Service staff change the robot's battery from behind, so its back needs a removable hatch. It is also where cooling air comes in, 60 m³/h.

Heights from the floor, depths behind the waist axis:
- Opening in the back shell: 180.6 × 228.6 with corners of about 8, middle at 1029, measured at depth 100. It widens outward by 1° a side.
- Skin to continue (height: half width / depth): 910: 112/98; 970: 123/113; 1045: 130/119; 1120: 139/121; 1165: 147/120.
- Frame plate: rear face at 41.4, M3 threads at ±60, 1122 and ±79, 958.
- Battery: 144 wide, from 921 to 1111, back to depth 62. Its lead loops out to 95, within 25 of the middle, above 1090.

Expect it to be opened weekly, and leaned on. We build 100 robots a year.

The hatch fills the opening with 0.6 mm to spare on every side, and its edges taper like the opening's, so it drops in from behind and can't jam. It is a 3 mm ABS moulding, painted, that follows the skin of the back.

Four wells reach in to the frame plate, so a push on the hatch goes to the frame and not to the shell's edge. They are 7 mm across at the floor, with 2 mm walls. The upper pair passes over the battery and the lower pair just beside it. The M3 screws go into threads in metal, which stand weekly use better than threads in plastic.

Low down, seventeen slots of 5 × 60 let the air in. They give 5,100 mm², or about 3.3 m/s. They span 133 mm and end short of the lower wells. Wells and slots all lie in the direction in which the mould opens.

The model, in build123d:

```python
"""Battery hatch."""

import math
from bisect import bisect
from functools import cache
from itertools import accumulate
from build123d import *

SHOULDER_X, SHOULDER_Z, SHOULDER_TILT = 237, 1300, 15
WALL = 3
SEAM = 0.3
CLEAR = {2: 2.4, 2.5: 2.9, 3: 3.4, 4: 4.5, 5: 5.5, 6: 6.6}
DRAFT = 1
WELL_D = 7
TAPER = math.tan(math.radians(DRAFT))  # flanks, seams and undersides of these covers lean by so much
WAIST_D = 76
FRAME_Y, FRAME_T = 38, 3.42  # the two frame plates stand on +-FRAME_Y
FLANK = 66
PANEL_T = 2.5
COVER_SCREWS = {"Chest yoke": ((-98, 1262), (98, 1262), (-40, 1292), (40, 1292)), "Chest shield": ((-76, 1180), (76, 1180), (-70, 1015), (70, 1015)),
                "Front surround": ((-80, 942), (80, 942)), "Back yoke": ((-104, 1304), (104, 1304), (-135, 1246), (135, 1246)),
                "Back shell": ((-112, 1196), (112, 1196), (-56, 906), (56, 906)), "Battery hatch": ((-60, 1122), (60, 1122), (-79, 958), (79, 958))}
VENT_WIDE, VENT_STEP = 5, 8
TORSO = [(877, 64, -46, 50, 2.6), (884, 88, -66, 71, 2.8), (895, 103, -80, 86, 3), (910, 112, -90, 98, 3), (932, 119, -98, 107, 3), (970, 123, -105, 113, 3),
         (1045, 130, -112, 119, 3), (1120, 139, -115, 121, 3), (1165, 147, -116, 120, 2.9), (1195, 156, -116, 118, 2.8), (1222, 175, -114, 115, 2.7),
         (1245, 189, -111, 112, 2.7), (1285, 187, -101, 103, 2.8), (1320, 176, -85, 88, 3), (1342, 157, -70, 74, 2.9), (1356, 131, -60, 65, 2.6),
         (1367, 107, -53, 58, 2.4), (1378, 86, -48, 53, 2.2), (1392, 64, -43, 47, 2.1), (1407, 49, -40, 43, 2), (1426, 38, -38, 39, 2)]
SIDE_SEAM = ((0, 790), (0, 860), (2, 930), (3, 1000), (3, 1070), (2, 1140), (0, 1210), (0, 1440))  # (y, z)
HATCH = (180, 228, 1029)  # wide, high, middle
X = Vector(1, 0, 0)
Y = Vector(0, 1, 0)
CUT = Mode.SUBTRACT
FAR = 400


def top(z):
    """Sketch plane (x, y); it extrudes upward."""
    return Plane.XY.offset(z)


def side(x):
    """Sketch plane (y, z); it extrudes toward +x."""
    return Plane.YZ.offset(x)


def front(y):
    """Sketch plane (x, z); it extrudes toward -y."""
    return Plane.XZ.offset(-y)


def frame(origin, z, x=None):
    """A place whose z axis points along z."""
    return Plane(origin, x_dir=x or (Y if abs(Vector(z).X) > 0.9 else X), z_dir=z).location


def flipped(places):
    return [p * Rot(180, 0, 0) for p in places]


def face_of(edges):
    face = Face(Wire(edges))
    return face if face.normal_at().Z > 0 else -face


def outline(*corners):
    """A polygon of (u, v) or (u, v, corner radius)."""
    points, runs = [Vector(c[0], c[1]) for c in corners], []
    for k, (corner, p) in enumerate(zip(corners, points)):
        a, b = (points[k - 1] - p).normalized(), (points[(k + 1) % len(points)] - p).normalized()
        r, half = corner[2] if len(corner) > 2 else 0, math.radians(a.get_angle(b)) / 2
        runs.append((p + a * (r / math.tan(half)), p + (a + b).normalized() * (r / math.sin(half) - r), p + b * (r / math.tan(half))) if r else (p,))
    edges = []
    for before, run in zip(runs[-1:] + runs, runs):
        edges += [Edge.make_line(before[-1], run[0])] if (run[0] - before[-1]).length > 1e-6 else []
        edges += [Edge.make_three_point_arc(*run)] if len(run) == 3 else []
    return face_of(edges)


def oblong(u0, u1, v0, v1, r=0):
    return outline((u0, v0, r), (u1, v0, r), (u1, v1, r), (u0, v1, r))


def disc(u, v, diameter):
    return Pos(u, v) * Face(Wire.make_circle(diameter / 2))


def half_section(*corners):
    """Half the section of a round piece, from (diameter, z) or (diameter, z, chamfer)."""
    points, cut = [Vector(c[0] / 2, 0, c[1]) for c in corners], []
    for k, (corner, p) in enumerate(zip(corners, points)):
        near = (points[k - 1], points[(k + 1) % len(points)])
        cut += [p + (q - p).normalized() * corner[2] for q in near] if len(corner) > 2 else [p]
    return Face(Wire.make_polygon(cut))


def round_solid(*corners):
    return Solid.revolve(half_section(*corners), 360, Axis.Z)


def sink(places, *steps):
    """Cuts a round hole of (diameter, depth) steps at each place, against its z axis."""
    corners = [(d, -depth) for d, depth in steps]
    with Locations(*places):
        add(round_solid((0, corners[0][1]), *corners, *([(0, corners[-1][1])] if corners[-1][0] else [])), mode=CUT, clean=False)


def holes(places, d, depth, lead=0):
    sink(places, *([(d + 2 * lead, 0)] if lead else []), (d, lead), (d, depth))


def section(z, x0, x1, y0, y1, n, mid, taper=0):
    """The level outline at z: x0 to x1 wide at y = mid, y0 to y1 deep. n: 2 is an ellipse, 6 nearly square. taper: a mould's draft to both sides of mid."""
    x, half, edges = (x0 + x1) / 2, (x1 - x0) / 2, []
    for deep in (y1 - mid, y0 - mid):
        turns = [k * math.pi / 400 for k in range(401)]
        rise = [abs(math.sin(t)) ** (2 / n) if 0 < k < 400 else 0 for k, t in enumerate(turns)]
        fine = [(x + (half - abs(deep) * r * taper) * math.copysign(abs(math.cos(t)) ** (2 / n), math.cos(t)), mid + deep * r) for t, r in zip(turns, rise)]
        run = [0, *accumulate(math.dist(a, b) for a, b in zip(fine, fine[1:]))]
        spots = [(bisect(run, s := run[-1] * k / 14) - 1, s) for k in range(1, 14)]
        points = [fine[0], *([p + (q - p) * (s - run[i]) / (run[i + 1] - run[i]) for p, q in zip(fine[i], fine[i + 1])] for i, s in spots), fine[-1]]
        ways = [Vector(-taper, math.copysign(1, way * deep), 0) * run[-1] / 14 for way in (1, -1)]
        edges.append(Edge.make_spline([Vector(*p, z) for p in points], ways, parameters=list(range(15)), scale=False))
    return Wire(edges)


def closing(row, depth, how):
    """Rows that close an end over depth, as a "dome" or as a "barrel" about y."""
    z, x0, x1, y0, y1, n, mid = row
    x, rows = (x0 + x1) / 2, []
    for f in (0.12, 0.2, 0.3, 0.4, 0.5, 0.6, 0.7, 0.8, 0.87, 0.93, 0.97, 0.99, 1):
        fy = f if how == "dome" else 1
        rows.append((z + depth * (1 - math.sqrt(1 - f * f)), x + (x0 - x) * f, x + (x1 - x) * f, mid + (y0 - mid) * fy, mid + (y1 - mid) * fy, n, mid))
    return rows


def evened(rows, step):
    """Rows at even steps, on curves that pass through the given ones and never overshoot them."""
    steps = [math.hypot(b[0] - a[0], max(abs(v - u) for u, v in zip(a[1:5], b[1:5]))) for a, b in zip(rows, rows[1:])]
    rates = [[(v - u) / h for u, v in zip(a, b)] for a, b, h in zip(rows, rows[1:], steps)]
    slopes = [rates[0], *([2 * p * q / (p + q) if p * q > 0 else 0 for p, q in zip(a, b)] for a, b in zip(rates, rates[1:])), rates[-1]]
    out, count = [], min(max(round(sum(steps) / step), 6), 44)
    for i in range(count):
        s, k = i * sum(steps) / (count - 1), 0
        while k < len(steps) - 1 and s > steps[k]:
            s, k = s - steps[k], k + 1
        t, h = s / steps[k], steps[k]
        out.append([(1 + 2 * t) * (1 - t) ** 2 * a + t * (1 - t) ** 2 * h * p + t * t * (3 - 2 * t) * b + t * t * (t - 1) * h * q
                    for a, b, p, q in zip(rows[k], rows[k + 1], slopes[k], slopes[k + 1])])
    return out


def skin(rows, wall=0, start=None, end=None, past=(1, 1), step=10, taper=0):
    """A smooth solid along z through rows (z, x0, x1, y0, y1, n, mid). With wall: the room inside, which runs past each open end.
    start, end: (depth, how) rounds that end off."""
    if wall:
        def slope(k, i):
            a, b = rows[max(k - 1, 0)], rows[min(k + 1, len(rows) - 1)]
            return (b[i] - a[i]) / (b[0] - a[0])
        rows = [(r[0], *(r[i] + wall * math.hypot(1, slope(k, i)) * (1 if i % 2 else -1) for i in range(1, 5)), *r[5:]) for k, r in enumerate(rows)]
    for way, how, beyond in ((1, start, past[0]), (-1, end, past[1])):
        first, *rest = rows[::way]
        first = (first[0] + way * (wall if how else -beyond * bool(wall)), *first[1:])
        rows = ((closing(first, way * (how[0] - wall), how[1]) if how else [first]) + rest)[::way]
    return Solid.make_loft([section(*r, taper) for r in evened(rows, step)])


def centred(rows, mid=0):
    return [(z, -half, half, y0, y1, n, mid) for z, half, y0, y1, n in rows]


def prism(sketch, depth):
    return Solid.extrude(sketch, sketch.normal_at() * depth)


def posts(places, d, length, draft=0):
    """Round bosses that stand on the places and run against their z axes."""
    post = Solid.make_cone(d / 2 + length * math.tan(math.radians(draft)), d / 2, length) if draft else Solid.make_cylinder(d / 2, length)
    return [p * Pos(0, 0, -length) * post for p in places]


def within(shapes, form):
    return [solid for shape in shapes for solid in (shape & form).solids()]


def drafted(shape_at, seam):
    """A solid through the sketch shape_at(0) in the plane of a seam, and shape_at(d) to each side of it, d being what the draft gives there."""
    return Solid.make_loft([front(seam + y) * shape_at(abs(y) * TAPER).outer_wire() for y in (-150, 0, 150)], ruled=True)


def under(z, seam):
    """What the draft takes off a cover's flat underside."""
    return drafted(lambda d: oblong(-150, 150, z - 30, z + d + 0.05), seam)


def well_pins(places, grow=0):
    return posts([p * Pos(0, 0, WALL * (grow / 2 - 1)) for p in places], WELL_D + 2 * grow, 130, DRAFT)


def wells(places, form, clear=CLEAR[3]):
    """Hollow bosses from the places out to the wall, down which screws are put in from outside."""
    add(within(well_pins(places, 2), form), clean=False)
    add(well_pins(places), mode=CUT, clean=False)
    holes(places, clear, WALL)


def shoulder_frame(s):
    """On the shoulder roll axis, with x along the pitch axis; s is 1 on the left and -1 on the right."""
    return Pos(s * SHOULDER_X, 0, SHOULDER_Z) * Rot(0, -s * SHOULDER_TILT, 0)


def on_frame(points, way, lift=0):
    """Places on the outer face of the front (way -1) or rear (way 1) frame plate, looking away from it."""
    return [frame((x, way * (FRAME_Y + FRAME_T + lift), z), Y * way) for x, z in points]


@cache
def torso_form(inset=0, proud=0):
    """proud: by so much the chest stands forward."""
    rows = centred([(z, half, y0 - proud * min(max((1330 - z) / 85, 0), 1), y1, n) for z, half, y0, y1, n in TORSO])
    return skin(rows, inset, past=(-inset, 1), step=15, taper=TAPER) - under(TORSO[0][0] + inset, 0.1)


def beyond_flanks(depth=0):
    return [shoulder_frame(s) * drafted(lambda d: oblong(*sorted((-s * (FLANK + depth + d), 0)), -90, 90), 0.1) for s in (1, -1)]


@cache
def flank_opening():
    """Seen along the left shoulder's pitch axis."""
    plane = side(-FLANK - PANEL_T)
    return plane.to_local_coords(((plane * oblong(-100, 100, -80, 90)) & (shoulder_frame(1).inverse() * torso_form(WALL + 0.8))).face())


@cache
def torso_shell(proud):
    """The whole skin, open at the waist and where the flanks are flat."""
    with BuildPart() as shell:
        add(torso_form(0, proud), clean=False)
        add(torso_form(WALL, proud), mode=CUT, clean=False)
        add(beyond_flanks(), mode=CUT, clean=False)
        for s in (1, -1):
            extrude(shoulder_frame(s) * (side(-s * FLANK) * flank_opening()), PANEL_T, dir=Plane(shoulder_frame(s)).x_dir * -s, mode=CUT, clean=False)
        extrude(top(TORSO[0][0] - 1) * disc(0, 0, WAIST_D + 2), WALL + 2.5, mode=CUT, clean=False)
    return shell.part


def beyond_seam(way, gap):
    seam = [(y + way * gap, z) for y, z in SIDE_SEAM]
    return prism(side(-FAR) * outline(*seam, (way * 200, seam[-1][1]), (way * 200, seam[0][1])), 2 * FAR)


@cache
def torso_half(way, proud):
    return torso_shell(proud) & beyond_seam(way, SEAM)


def cover_seats(name, way):
    """Where a cover's bosses stand on the front (way -1) or rear (way 1) frame plate."""
    return flipped(on_frame(COVER_SCREWS[name], way))


def vents(count, x, z, wide, high, step=VENT_STEP):
    """A row of upright slots in the back."""
    with Locations(*[(x + (k - (count - 1) / 2) * step, 0, z) for k in range(count)]):
        add(prism(front(150) * oblong(-wide / 2, wide / 2, -high / 2, high / 2), 90), mode=CUT, clean=False)


def hatch_opening(grow):
    (wide, high, middle), sizes = HATCH, ((y, grow + (y - 100) * TAPER) for y in (60, 130))
    return Solid.make_loft([front(y) * oblong(-wide / 2 - g, wide / 2 + g, middle - high / 2 - g, middle + high / 2 + g, 8 + g).outer_wire() for y, g in sizes], ruled=True)


with BuildPart() as hatch:
    add(torso_half(1, 0) & hatch_opening(-SEAM), clean=False)
    wells(cover_seats("Battery hatch", 1), torso_form(WALL / 2))
    vents(17, 0, 965, VENT_WIDE, 60)  # air inlet

result = hatch.part
```
